- A subsea vehicle hangs from its umbilical by one level pin between two upstanding lugs; this is one of them.
- Datum: the pin's axis. The pin is 99.7 in diameter.
- The lug stands on a roof plate 480 below the axis, over a beam 25 thick that runs in its plane.
- The umbilical's end fitting, 238 wide, hangs between the lugs, whose inner faces are 240 apart.
- A flag on the pin takes one M12 bolt, 82 from the axis.
- Load: 400 kN working and 600 kN design on the more loaded lug. It can lean 30° to either side in the lug's plane.
- The hole is finished after welding.
- Salt water and air by turns.
- Quantity: 4 a year.

The section beside the pin decides the material. With an edge radius of 95 round a 100 hole, 45 mm is left on each side. In 38.1 mm plate the design load gives 600,000 / (2 × 45 × 38.1) = 175 MPa on average, and the hole's edge sees nearly three times that. S355 would yield there, so the lug is quenched and tempered 42CrMo4, welded with preheat. Preheat alone would leave a hard zone beside the weld that can crack in salt water, so the joint is then tempered at about 580 °C, and at least 30 °C below the plate's own tempering, before the pin's hole is finished.

A load that leans 30° pushes sideways with 300 kN and bends the lug. I let it widen from the pin to a foot of 580. Bending is then 69 MPa at 150 below the pin and 67 at the foot, so the taper itself has no weak place.

The profile is cut from plate. The flag's M12 hole lies straight below the pin, in the middle of the widening plate. Four small holes of 6.6 clamp the plate while its pin hole is first bored, to 96; after welding it is finished to the 100 drawn, in line with the other lug's.

The part in CadQuery (millimetres):

```python
"""Lift lug, drawn upright: y is the height above the ground, so the pin's axis is at (0, 4640); z = 0 is the middle of the plate."""

import math
import cadquery as cq

T10 = 9.53
T38 = 38.1
CLAMP_HOLE = 6.6  # holds a wide plate while it is bored
MAIN_PIN = 100
FLAG_REACH = 82
ROOF_Z = 4150
LIFT_PIN_Z = 4640

EAR_RADIUS = 95
HALF_WIDTH = 290
FOOT_Z = ROOF_Z + T10

# The plate's sides run from its foot to touch the round ear
drop = FOOT_Z - LIFT_PIN_Z
start = math.atan2(drop, HALF_WIDTH) + math.acos(EAR_RADIUS / math.hypot(HALF_WIDTH, drop))
touch_x = EAR_RADIUS * math.cos(start)
touch_y = LIFT_PIN_Z + EAR_RADIUS * math.sin(start)

result = (
    cq.Workplane("XY")
    .moveTo(HALF_WIDTH, FOOT_Z)
    .lineTo(touch_x, touch_y)
    .threePointArc((0, LIFT_PIN_Z + EAR_RADIUS), (-touch_x, touch_y))
    .lineTo(-HALF_WIDTH, FOOT_Z)
    .close()
    # A pin's hole, which is bored in line after welding, and the tapped hole for its flag's bolt
    .pushPoints([(0, LIFT_PIN_Z)])
    .circle(MAIN_PIN / 2)
    .pushPoints([(0, LIFT_PIN_Z - FLAG_REACH)])
    .circle(12 / 2)
    .pushPoints([(side * x, y) for x, y in [(70, LIFT_PIN_Z - 160), (150, ROOF_Z + 80)] for side in (1, -1)])
    .circle(CLAMP_HOLE / 2)
    .extrude(T38 / 2, both=True)
)
```
